- Covers the side of a drive pedestal that faces the swinging test head.
- Datum: shaft axis and the panel's outer face; x into the pedestal, y away from the prober, z up, mm.
- The shaft is lowered in from above after the panel is on. A rubber collar round it needs a 78 mm hole.
- Posts stand 1.5 behind the face, from y −168.5 to −128.5 and from 98.5 to 138.5.
- Above z 0 a hood takes over. Behind the posts it continues downward, at radius 192 about the shaft, to z −131.
- In front, the next cover starts at x 72. At the rear, a cover's lip lies over the panel from x 38 and shares its screws.
- Front rail: top at z −616, back at y −120. Rear rail: top at z −848.
- A cable box stands against the panel up to z −504, and its cables must pass.
- Window: 196 × 202, centred at z −379.
- M5 threads, side (y, z): (−148.5, −428), (−148.5, −18), (118.5, −428), (172, −18). Front (x, z): (63, −602). Rear: (50, −780), (50, −180).
- 60 a year.

The shaft comes in from above, so the panel stops 0.5 mm below its axis and carries only the lower half of the collar's hole. The hood brings the other half.

It is one piece of 1.5 mm DC01, laser cut and bent. Flanges 71 mm wide wrap the front and rear of the posts and stiffen the sheet. The front one ends 1 mm short of the next cover, and the rear one runs 33 mm under the lip there. Above the rear flange, the side sheet runs on behind the posts along a 190 mm radius, just inside the hood's curve.

At the bottom the panel stands on two legs. The front one ends 1 mm above its rail and the rear one 2 mm above its own. Between them an arch from y −120 to 78.5, up to z −543, lets the cables through and stays hidden behind their box. Powder coat finishes it.

The model, in OpenSCAD:

```openscad
// Inner panel. z counts from the floor, 980 below the shaft's axis.

$fn = 96;
eps = 0.5;

CLEAR_5 = 6;  // an M5 screw's clearance hole

AXIS_Z = 980;
GAP_X = 550;  // the pedestals' inner faces, either side of the middle
SKIN = 1.5;  // cover sheet (also its bend radius)
SEAM = 1;  // the gap between covers
FRONT_Y = -170;
FLOOR_Z = 70;
FLOOR_T = 12;
DECK_Z = FLOOR_Z + FLOOR_T;
SEAM_X = 621;
RAIL_W = 50;
RAIL_H = 40;
RAIL_BACK = FRONT_Y + RAIL_W;
PAD_LENGTH = 202;
PAD_Z = DECK_Z + RAIL_H;
BASE_TOP = PAD_Z + PAD_LENGTH + RAIL_H;
REAR_RAIL_H = 50;
UPRIGHT_Z = DECK_Z + REAR_RAIL_H;
DRIVE_BACK = 140;
HOOD_R = 192;
BULGE_Z = AXIS_Z - sqrt(pow(HOOD_R, 2) - pow(DRIVE_BACK, 2));
FRONT_POST_H = 40;
REAR_POST_H = 40;
DRIVE_POST_YS = [FRONT_Y + SKIN + FRONT_POST_H / 2, DRIVE_BACK - SKIN - REAR_POST_H / 2];

// screws through the flanges (x, z) and through the panel (y, z)
INNER_PANEL_FRONT = [[613, 378]];
INNER_PANEL_REAR = [[600, 200], [600, 800]];
INNER_PANEL_FORE = [[DRIVE_POST_YS[0], 552], [DRIVE_POST_YS[0], 962]];
INNER_PANEL_AFT = [[DRIVE_POST_YS[1], 552]];
LUG_SCREW = [172, 962];

COLLAR_HOLE = 78;
MOTOR_WINDOW = [196, 202, 601];  // width, height, middle
WINDOW_R = 3;
LEDGE_SEAM_Z = 447;
ARCH_R = 10;

BULGE_ANGLE = atan2(BULGE_Z - AXIS_Z, DRIVE_BACK);
BEND = 2 * SKIN;  // from a flange's outer face to where its bend begins
LAP = 5;  // how far a flange's section runs on into the panel

top = AXIS_Z - SEAM / 2;
low = BASE_TOP + SEAM;
foot = UPRIGHT_Z + 2;
width = SEAM_X - GAP_X;
fore = FRONT_Y + BEND;
aft = DRIVE_BACK - BEND;
shoulder = BULGE_Z - SEAM;
arch_y = DRIVE_POST_YS[1] - REAR_POST_H;
arch_z = LEDGE_SEAM_Z - 10;
hood_r = HOOD_R - 2;

function arc(centre, r, from, to, steps = 24) =
    [for (k = [0:steps])
        let (a = from + (to - from) * k / steps)
        centre + r * [cos(a), sin(a)]];

// The panel's outline, in (y, z).
module outline() {
    polygon(concat(
        [[fore, low], [RAIL_BACK, low]],
        arc([RAIL_BACK + ARCH_R, arch_z - ARCH_R], ARCH_R, 180, 90),
        arc([arch_y - ARCH_R, arch_z - ARCH_R], ARCH_R, 90, 0),
        [[arch_y, foot], [aft, foot], [aft, AXIS_Z + hood_r * sin(BULGE_ANGLE)]],
        arc([0, AXIS_Z], hood_r, BULGE_ANGLE, -asin(SEAM / 2 / hood_r), 48),
        [[fore, top]]
    ));
}

module panel() {
    rotate([90, 0, 90])
        linear_extrude(SKIN)
            difference() {
                outline();
                translate([0, MOTOR_WINDOW[2]])
                    offset(r = WINDOW_R)
                        square([MOTOR_WINDOW[0] - 2 * WINDOW_R, MOTOR_WINDOW[1] - 2 * WINDOW_R], center = true);
                translate([0, AXIS_Z])
                    circle(d = COLLAR_HOLE);
                for (p = concat(INNER_PANEL_FORE, INNER_PANEL_AFT, [LUG_SCREW]))
                    translate(p)
                        circle(d = CLEAR_5);
            }
}

// A flange bent from the panel: its outer face lies on y = 0, the panel towards +y.
module flange(height) {
    linear_extrude(height)
        polygon(concat(
            [[width, 0], [width, SKIN]],
            arc([BEND, BEND], BEND - SKIN, 270, 180),
            [[SKIN, BEND + LAP], [0, BEND + LAP]],
            arc([BEND, BEND], BEND, 180, 270)
        ));
}

// Screw holes through a flange whose outer or inner face is at y, the lower of the two.
module flange_holes(spots, y) {
    for (p = spots)
        translate([p[0] - GAP_X, y - eps, p[1]])
            rotate([-90, 0, 0])
                cylinder(d = CLEAR_5, h = SKIN + 2 * eps);
}

difference() {
    union() {
        panel();
        translate([0, FRONT_Y, low])
            flange(top - low);
        translate([0, DRIVE_BACK, foot])
            mirror([0, 1, 0])
                flange(shoulder - 2 * SEAM - foot);
    }
    flange_holes(INNER_PANEL_FRONT, FRONT_Y);
    flange_holes(INNER_PANEL_REAR, DRIVE_BACK - SKIN);
}
```
